- Closes the back and sides of a robot's torso, keeps hands off the electronics and lets their heat out.
- Datum: waist axis; y to the rear, z up.
- Frame: rear edges at y = 96, with M4 threads at x ±139, z 100 and 320.
- Front cover: 330 wide, ends at y = −14.
- Shoulder joints: 95 mm flanges round y −13, z 333, with screw heads out to x ±162; their outputs reach x ±170.
- Top plate: z 381 to 390.5, 158 to each side ahead of y = 0, narrowing behind.
- Deepest unit: a relay to y = 110, between z 104 and 184.
- Tether plug: 40 across, leaving to the rear at x 0, z 75.
- Comes off for service, to the rear; 4 a year.

It is a U-shaped shell, open above and below, that slides on from behind. At four a year I print it in PA12 powder with a 3 mm wall, so posts, vents and grooves come with it.

The width is 330 mm, to meet the front cover, and the shell starts at y = −12 with a 2 mm joint. The back stands at y = 116 over most of its height and draws in to 108 at both ends. Inside, that leaves nearly 2 mm behind the relay at its tightest.

Four posts of 12 mm reach the frame. The screw heads sit 9 mm from the metal, deep in the posts. A 50 mm hole leaves 5 mm round the tether's plug. Seven slots of 180 × 7 mm, from z = 230 up, let warm air out. Half-round notches of 97 mm clear the shoulder flanges, and the upper front corners are cut back for the top plate.

CAD program (CadQuery, mm):

```python
"""Back cover."""

import math
import cadquery as cq

SHOULDER_Y = -13
SHOULDER_Z = 333
CLEAR = {3: 3.4, 4: 4.5, 5: 5.5, 6: 6.6, 8: 9.0}
COUNTERBORE = {3: 6.5, 4: 8.0, 5: 9.5, 6: 11.0, 8: 15.0}
COVER_WALL, SEAM = 3, (1, 0.7)  # a seam's width and depth
LARGE_FLANGE = 95
JOINT_SEAT = -27
PITCH_OUTPUT_X = 170
SIDE_T = 7.94
SIDE_OUT = PITCH_OUTPUT_X + JOINT_SEAT
SIDE_MID = SIDE_OUT - SIDE_T / 2
FRAME_BACK = 96
FRAME_TOP = 381
BACK_COVER_SCREW_Z = (320, 100)
CHEST_HALF, CHEST_TOP, SEAM_Y = 165, 404, SHOULDER_Y
TETHER_AT = (0, 75)

BACK_SIDE_HOLES = [(36, 166)]
BACK_SEAM_Z = 216
BACK_ROWS = [(12, 108, CHEST_HALF), (120, 116, CHEST_HALF), (360, 116, CHEST_HALF), (CHEST_TOP, 108, CHEST_HALF - 6)]  # level, rear, half width


def back_row(z, rear, half, wall):
    """The cover's outline at a level, moved inward by a wall."""
    slope = math.hypot(20, 14)
    right = [
        (half - wall, -60 + wall),
        (half - wall, rear - 14 - wall * 20 / (slope + 14)),
        (half - 20 - wall * 14 / (slope + 20), rear - wall),
    ]
    corners = right + [(-x, y) for x, y in reversed(right)]
    wire = cq.Wire.makePolygon([cq.Vector(x, y, z) for x, y in corners], close=True)
    return wire.fillet2D(6 - wall, [v for v in wire.Vertices() if v.Center().y > 0])


def skin(wall=0.0, past=0.0):
    """A body lofted through the rows, less a wall; past: it runs on beyond its first and last rows."""
    shifts = [-past, 0, 0, past]
    wires = [back_row(z + shift, rear, half, wall) for (z, rear, half), shift in zip(BACK_ROWS, shifts)]
    return cq.Workplane(obj=cq.Solid.makeLoft(wires, True))


def block(x0, x1, y0, y1, z0, z1):
    return cq.Workplane("XY", origin=(x0, y0, z0)).box(x1 - x0, y1 - y0, z1 - z0, centered=False)


cover = skin().cut(skin(COVER_WALL, past=1))
cover = cover.cut(block(-200, 200, -100, SEAM_Y + SEAM[0], 0, 420))

for x in (-170, 150):
    shoulder = cq.Workplane("YZ", origin=(x, SHOULDER_Y, SHOULDER_Z)).circle((LARGE_FLANGE + 2) / 2).extrude(20)
    cover = cover.cut(shoulder)

cover = cover.cut(block(-170, 170, -20, 8, FRAME_TOP - 3, 420))

# tether and vents
tether = cq.Workplane("XZ", origin=(0, 130, 0)).center(*TETHER_AT).circle(25).extrude(40)
vents = (
    cq.Workplane("XZ", origin=(0, 130, 0))
    .pushPoints([(0, z + 3.5) for z in range(230, 340, 18)])
    .rect(180, 7)
    .extrude(40)
    .edges("|Y")
    .fillet(3)
)
cover = cover.cut(tether).cut(vents)

# a shallow groove round the cover
groove = block(-170, 170, -20, 130, BACK_SEAM_Z - SEAM[0] / 2, BACK_SEAM_Z + SEAM[0] / 2).cut(skin(SEAM[1]))
cover = cover.cut(groove)

# a small panel in each side
for x0, x1 in ((CHEST_HALF - 1, 170), (-170, 1 - CHEST_HALF)):
    cover = cover.cut(block(x0, x1, 2, 22, 235, 257).edges("|X").fillet(2))

side_holes = cq.Workplane("YZ", origin=(-170, 0, 0)).pushPoints(BACK_SIDE_HOLES).circle(3.5).extrude(340)
cover = cover.cut(side_holes)


def screw_cylinders(y, d):
    """Cylinders at the cover's screws, from y to the rear."""
    places = [(s * SIDE_MID, z) for s in (-1, 1) for z in BACK_COVER_SCREW_Z]
    return cq.Workplane("XZ", origin=(0, y, 0)).pushPoints(places).circle(d / 2).extrude(-120)


# posts from the frame's face out to the skin; the screws' heads sit inside them
cover = (
    cover.union(screw_cylinders(FRAME_BACK, 12).intersect(skin(1)))
    .cut(screw_cylinders(FRAME_BACK, CLEAR[4]))
    .cut(screw_cylinders(FRAME_BACK + 9, COUNTERBORE[4] + 0.5))
)

result = cover
```
